An oil gauge on a transformer's cover has a float on an upright M4 rod. We need the marker on top of the rod, which people read from outside the fence.

Heights are from the floor of the gauge's brass well. The well is 22 mm across at its floor, and seen from the side the brass hides everything up to 13 mm. An amber see-through dome, set into the brass, is 24 mm across inside, with its roof at 32 mm. With the tank full, the marker floats up against the roof. With the oil low, it rests on the floor and must be out of sight from the side. It also forms the float's upper and lower stop.

The top 12 mm of the rod are threaded. The float has little lift to spare, so keep the marker under 5 g. It lives in mineral oil at up to 100 °C. Quantity: 400 a year.

What matters is that, from the side, the marker shows fully or not at all. It is 12 mm high. On the floor its top is 1 mm below the brass edge; a marker of 14 mm would peep out even with low oil. Against the roof it has risen 32 - 12 = 20 mm, and its lower face stands 7 mm clear of the brass.

It is 18 mm across, which leaves 2 mm all round in the well and 3 in the dome, so it does not rub.

I turn it from red PA6 rod. The colour goes right through, the plastic withstands hot mineral oil, and the marker weighs only 2.9 cm³ x 1.13 = 3.3 g. At 400 a year a mould would not pay.

The M4 thread runs through the full 12 mm, so the rod ends flush with the top and the flat face meets the roof. The upper edge has a chamfer of 1 mm.

The model, in build123d:

```python
"""Level flag."""

from build123d import *

FLAG_D = 18
FLAG_H = 12
FLOAT_ROD_D = 4


def outline(plane, corners):
    """A closed sketch through corners: (u, v), rounded (u, v, radius) or bevelled (u, v, size, chamfer)."""
    with BuildSketch(plane) as sketch:
        with BuildLine():
            Polyline(*[c[:2] for c in corners], close=True)
        make_face()
        for u, v, size, *bevelled in (c for c in corners if len(c) > 2):
            (chamfer if bevelled else fillet)(sketch.vertices().sort_by_distance((u, v, 0))[0], size)
    return sketch.sketch


def turned(corners):
    with BuildPart() as part:
        revolve(outline(Plane.XZ, corners), Axis.Z)
    return part.part


r, bore = FLAG_D / 2, FLOAT_ROD_D / 2

result = turned([(bore, 0), (r, 0), (r, FLAG_H, 1, chamfer), (bore, FLAG_H)])
```
